Needed 200 times a year: the rear skin of an indoor robot, drawn off backwards with its switches and lights. Positions are distance behind the axle / height above the floor, in mm. The chassis inside is 417 mm wide and ends at 331. Each side has M4 threads at −63/114, −63/256, 96/117, 102/258, 132/121 and 218/123. Bumper screws, M4, sit at 155/77 and 238/77, and on the end 100 either side of centre, with a 5 mm plug 80 left of centre. Each side also holds a stop button in a 56 mm recess at 196/226 and a hand grip at 187/279, with a 92 x 24 mm body and M3 screws 110 apart; a hand pushes there with 72 N. Lights 11 mm tall wrap both corners at 304, from 214.5 on the side to 134 from centre on the end. A 66 mm speaker sits on the right at 20/216. A 70 x 52 mm charging block shows in the end at 140. The deck's top is at 325, and the front cover ends at −72.6.

So many openings in one skin favour a laser: they are all cut in the flat in 1.5 mm DC01, and then two corners are rolled to 50 mm outside radius. The cover runs from 64 to 325 mm high, level with the deck, and leaves a 1.2 mm seam to the front cover.

Chassis and bumper screws get 5.2 mm holes for M4, which takes up the error of rolling. The charging block stays on the chassis, so its window is 0.6 mm larger all round and the cover slides off over it. The light windows clear their lenses by 0.5 mm.

The speaker sits behind a pattern of 61 holes of 3 mm, a middle one and four rings, and needs no separate grille. The pattern is centred on the speaker, at 216, and measures 63 mm over its outer holes, so all 61 open onto the speaker's 66 mm. A fifth ring would be 75 mm across, and all its 30 holes would end blind on the chassis. Nor can the pattern sit much lower: centred at 210, 7 of the 61 holes would miss the speaker and 4 more would be partly covered. Between the grip's window and the light only 6.6 mm of sheet is left. That web would flex under a hand, so the grip gets a stiffening frame welded behind it.

The model, in build123d:

```python
"""Rear cover. Draws off aft with its stop buttons and lights, whose two plugs lie under the deck."""

from functools import cache
from build123d import *

LENGTH = 695
WIDTH = 450
SIDES = (-1, 1)
UP = (0, 0, 1)
PITCH = {3: 0.5, 4: 0.7, 5: 0.8, 6: 1, 8: 1.25}
CLEAR = {3: 3.4, 4: 4.5, 5: 5.5, 6: 6.6, 8: 9}
FIT_GAP = 0.6
COVER_HOLE = 5.2  # for M4, with room for the tolerance of bends and rolls
BUMPER_PROUD = 15
BUMPER_Z = 77
HALF_W, HALF_L, CORNER_R, SKIN = WIDTH / 2 - BUMPER_PROUD, LENGTH / 2 - BUMPER_PROUD, 50, 1.5
INNER_R = CORNER_R - SKIN
CORNER_X, CORNER_Y = HALF_W - CORNER_R, HALF_L - CORNER_R
SKIRT_Z = 64
DECK_Z = 325
SEAM_Y, SEAM_GAP = -72, 1.2
REAR_SCREWS = [(-63, 114), (-63, 256), (96, 117), (102, 258), (132, 121), (218, 123)]  # y, z on each side
RAIL_SIDE_Y = (155, 238)
RAIL_END_X = 100
RAIL_T = 4
EDGE_LEAD_X = 80
EDGE_PLUG = (5, 6)
LIGHT_Z = 304
LIGHT_H = 11
LIGHT_SIDE = 68
LIGHT_END = 26
STOP_Y = 196
STOP_Z = 226
CUP_D = 56
GRIP_Y = 187
GRIP_Z = 279
GRIP_POCKET = (88, 20, 18)
GRIP_SCREW = 55
GRIP_WALL = 2
GRIP_WINDOW = (GRIP_POCKET[0] + 2 * GRIP_WALL + 0.8, GRIP_POCKET[1] + 2 * GRIP_WALL + 0.8, 8)
SPEAKER_Y, GRILLE_Z, GRILLE_HOLE, GRILLE_STEP, GRILLE_RINGS = 20, 216, 3, 7.5, 4  # centred on the 66 mm speaker; a fifth ring would end blind on the chassis
CONTACT_Z = 140
BLOCK_BOSS = (70, 52, 5.5)


def facing(point, normal):
    return Plane(point, z_dir=normal).location


def drilled(d, points, along, depth):
    return [{"at": p, "along": along, "d": d, "depth": depth} for p in points]


def drill(holes):
    """Sinks these holes into the part that is being built. Under a blind thread the tap drill runs three pitches on."""
    base = (Align.CENTER, Align.CENTER, Align.MIN)
    for h in holes:
        r, lead = h.get("tap", h.get("d")) / 2, 1
        with Locations(facing(Vector(h["at"]) - Vector(h["along"]) * lead, h["along"])):
            Cylinder(r, h["depth"] + lead * (1 if h.get("blind") else 2), align=base, mode=Mode.SUBTRACT)
            if h.get("blind"):
                Cylinder(r - PITCH[h["tap"]] / 2, lead + h["depth"] + 3 * PITCH[h["tap"]], align=base, mode=Mode.SUBTRACT)
            if "countersink" in h:
                Cone(h["countersink"] / 2 + lead, r, h["countersink"] / 2 + lead - r, align=base, mode=Mode.SUBTRACT)


def side_plane(side, y=0, z=0, x=HALF_W):
    """A side wall seen from outside: its y is up, its z points outward."""
    return Plane((side * x, y, z), x_dir=(0, side, 0), z_dir=(side, 0, 0))


def end_plane(end, x=0, z=0, y=HALF_L):
    return Plane((x, end * y, z), x_dir=(-end, 0, 0), z_dir=(0, end, 0))


def corner_place(sx, sy, z):
    """Turns a piece that is drawn for the rear +x corner, about the corner's centre, into any corner."""
    return Pos(sx * CORNER_X, sy * CORNER_Y, z) * Rot(180 * (sy < 0), 180 * (sx < 0), 0)


def side_screws(spots, x=HALF_W):
    return [((side * x, y, z), (side, 0, 0)) for side in SIDES for y, z in spots]


def rail_screws(end, out=0):
    sides = side_screws([(end * y, BUMPER_Z) for y in RAIL_SIDE_Y], HALF_W + out)
    return sides + [((side * RAIL_END_X, end * (HALF_L + out), BUMPER_Z), (0, end, 0)) for side in SIDES]


def edge_lead(end, out=0, z=BUMPER_Z):
    """The hole by which a safety edge's plug reaches its socket."""
    return drilled(EDGE_PLUG[0] + 1, [(end * EDGE_LEAD_X, end * (HALF_L + out), z)], (0, -end, 0), RAIL_T)


def inward(kind, size, screws, depth):
    return [h for point, normal in screws for h in kind(size, [point], tuple(-v for v in normal), depth)]


def wall_plan(y0, y1, inner=INNER_R, outer=CORNER_R):
    with BuildSketch() as s:
        RectangleRounded(2 * (CORNER_X + outer), 2 * (CORNER_Y + outer), outer)
        if inner:
            RectangleRounded(2 * (CORNER_X + inner), 2 * (CORNER_Y + inner), inner, mode=Mode.SUBTRACT)
        with Locations((0, (y0 + y1) / 2)):
            Rectangle(2 * WIDTH, y1 - y0, mode=Mode.INTERSECT)
    return s.sketch


def corner_band(inner, outer, side, end):
    with BuildSketch() as s:
        with BuildLine():
            FilletPolyline((outer, -side), (outer, outer), (-end, outer), radius=outer)
            FilletPolyline((inner, -side), (inner, inner), (-end, inner), radius=inner)
            Line((inner, -side), (outer, -side))
            Line((-end, inner), (-end, outer))
        make_face()
    return s.sketch


@cache
def light_strip(inner, outer, grow, round_ends=True):
    """A strip round the corner, larger all round than the lens by grow."""
    side, end, height = LIGHT_SIDE + grow, LIGHT_END + grow, LIGHT_H + 2 * grow
    with BuildPart() as p:
        extrude(corner_band(inner, outer, side, end), height / 2, both=True)
        if round_ends:
            fillet(p.edges().filter_by(Axis.X).group_by(Axis.Y)[0] + p.edges().filter_by(Axis.Y).group_by(Axis.X)[0], height / 2 - 0.5)
    return p.part


def light_windows(end):
    return [corner_place(side, end, LIGHT_Z) * light_strip(INNER_R - 1, CORNER_R + 1, 0.5) for side in SIDES]


def boss_plan(grow):
    """The part of the contact block that looks through tray and cover."""
    with BuildSketch() as s:
        RectangleRounded(BLOCK_BOSS[0] + 2 * grow, BLOCK_BOSS[1] + 2 * grow, 8 + grow)
    return s.sketch


with BuildPart() as p:
    extrude(Pos(0, 0, SKIRT_Z) * wall_plan(SEAM_Y + SEAM_GAP / 2, LENGTH), DECK_Z - SKIRT_Z, dir=UP)
    add(light_windows(1), mode=Mode.SUBTRACT)
    with BuildSketch(*[side_plane(side, STOP_Y, STOP_Z) for side in SIDES]):
        Circle(CUP_D / 2)
    with BuildSketch(*[side_plane(side, GRIP_Y, GRIP_Z) for side in SIDES]):
        RectangleRounded(*GRIP_WINDOW)
        with GridLocations(2 * GRIP_SCREW, 0, 2, 1):
            Circle(CLEAR[3] / 2)
    with BuildSketch(side_plane(-1, SPEAKER_Y, GRILLE_Z)):
        Circle(GRILLE_HOLE / 2)
        for k in range(1, GRILLE_RINGS + 1):
            with PolarLocations(k * GRILLE_STEP, 6 * k):
                Circle(GRILLE_HOLE / 2)
    with BuildSketch(end_plane(1, 0, CONTACT_Z)):
        add(boss_plan(FIT_GAP))
    extrude(amount=-SKIN, mode=Mode.SUBTRACT)
    drill(inward(drilled, COVER_HOLE, side_screws(REAR_SCREWS) + rail_screws(1), SKIN) + edge_lead(1))

result = p.part
```
